A vertical ball screw lifts the head of a surgical robot, and this part holds the screw's lower bearing out from the steel mast. The screw's axis stands 88 mm ahead of the mast's flat front face, which is 250 mm wide. The mast is a hollow box of S235, 100 mm deep, with 8 mm walls and corners of 16 mm radius, so 218 mm of the face is flat. The seats of the lift's rails start on that face 50 mm above this part, and are milled after welding. The bearing unit sits on top: its 57 mm body hangs 32 mm down through the part, and its 85 mm flange has four M6 screws on a 70 mm circle, at 45° to the mast. The same screws, M6 × 50, run on into the motor's carrier below, an 88 mm ring with threads 17 mm deep; the flange takes 15 mm of their length. The screw pushes down with up to 8 kN. Twenty are needed a year.

The load is a plain cantilever. This part starts on a backing plate, 15 mm ahead of the mast's face, so the moment at its weld is 8,000 N × 73 mm = 584 N m. It is of S235, 25 mm thick and 140 mm wide there, with a section modulus of 14,580 mm³, and sees 40 MPa. Where it steps down to 20 mm, 25 mm further on, it sees 43 MPa, so the plate itself needs no gusset that would get in the way of the motor's carrier.

The mast's 8 mm wall is too weak to take this part by itself. On the bare wall the lever is 88 mm, and 704 N m enters along 140 mm, half of it turning up and half down: 2,514 N mm on each millimetre of width, or 236 MPa, which is all of S235's yield. So the mast's designer is asked for a backing plate of S235, 15 mm thick, 200 mm wide and 200 mm high, welded to the mast's face all round, from 30 mm above the bearing's seat to 170 mm below it. With the lever down to 73 mm, the backing plate sees 56 MPa, and 111 MPa even if all of the moment turns one way.

It is laser cut and welded to the backing plate by its wide edge. From there it tapers to 104 mm at the front, where the moment has gone, and ends 52 mm past the screw's axis, just beyond the carrier's ring. The bore is 57.5 mm, a loose fit round the bearing's body, and the four holes, too small for the laser in 25 mm plate, are drilled to 6.6 mm, so the bearing can be shifted into line before the screws are drawn up. With 20 mm of plate, the M6 × 50 screws still reach 15 mm into the carrier.

That play can't take out a tilt. If the weld pulls the part by half a degree and its seats stay as welded, the screw leans 3.5 mm over 400 mm of lift, and the nut binds. So it is cut from 25 mm plate and, once welded, milled on top and underneath to 20 mm, from 40 mm ahead of the mast's face to the front end, square to the rails' seats and in the same setting. Half a degree is 1.1 mm at the front end, within the 2.5 mm of stock on each side.

The model, in FreeCAD:

```python
"""Shelf, in the robot's frame: z counts up from the floor, the mast's front face is at x = -10 and the screw's axis at x = 78."""

import math
import FreeCAD as App
import Part
from FreeCAD import Vector

CLEAR = {2: 2.4, 2.5: 2.9, 3: 3.4, 4: 4.5, 5: 5.5, 6: 6.6, 8: 9, 10: 11, 12: 13.5, 16: 17.5}  # ISO 273 medium
MAST_X = (-110, -10)
BACKING = 15  # the plate on the mast's face that the shelf is welded to
WELD_PLATE = 20
STOCK = 2.5  # on the shelf's top and underside, milled off its seats once it is welded
LIFT_X = 78
SHELF_TOP = 490
LIFT_CIRCLE = 70
X = Vector(1, 0, 0)
Z = Vector(0, 0, 1)


def polar(radius, degrees, z=0):
    return Vector(radius * math.cos(math.radians(degrees)), radius * math.sin(math.radians(degrees)), z)


def bolt_circle(d, count, z=0, start=0):
    return [polar(d / 2, start + 360 * k / count, z) for k in range(count)]


def shifted(points, step):
    return [p + step for p in points]


def holes(d, points, way, depth):
    return [Part.makeCylinder(d / 2, depth, p, way) for p in points]


def outline(corners, z):
    """A face through corners (u, v)."""
    points = [Vector(u, v, z) for u, v in corners]
    return Part.Face(Part.makePolygon(points + points[:1]))


def plate(corners, low, high):
    """That outline, extruded from low to high."""
    return outline(corners, low).extrude(Z * (high - low))


def lift_screws(z, start=0):
    return shifted(bolt_circle(LIFT_CIRCLE, 4, z, start), X * LIFT_X)


def make_shelf():
    root, seat = MAST_X[1] + BACKING, MAST_X[1] + 40
    front = LIFT_X + 52
    shelf = plate([(root, -70), (front, -52), (front, 52), (root, 70)], SHELF_TOP - WELD_PLATE - STOCK, SHELF_TOP + STOCK)
    front_corners = [e for e in shelf.Edges if e.BoundBox.ZLength > 1 and abs(e.CenterOfMass.x - front) < 0.01]
    shelf = shelf.makeFillet(30, front_corners)
    for z in (SHELF_TOP, SHELF_TOP - WELD_PLATE - 2 * STOCK):  # the seats of the bearing and of the motor's carrier
        shelf = shelf.cut(Part.makeBox(LIFT_X + 60 - seat, 160, 2 * STOCK, Vector(seat, -80, z)))
    bores = holes(57.5, [Vector(LIFT_X, 0, SHELF_TOP)], -Z, WELD_PLATE)
    bores += holes(CLEAR[6], lift_screws(SHELF_TOP, 45), -Z, WELD_PLATE)
    return shelf.cut(bores)


result = make_shelf()
Part.show(result)
```
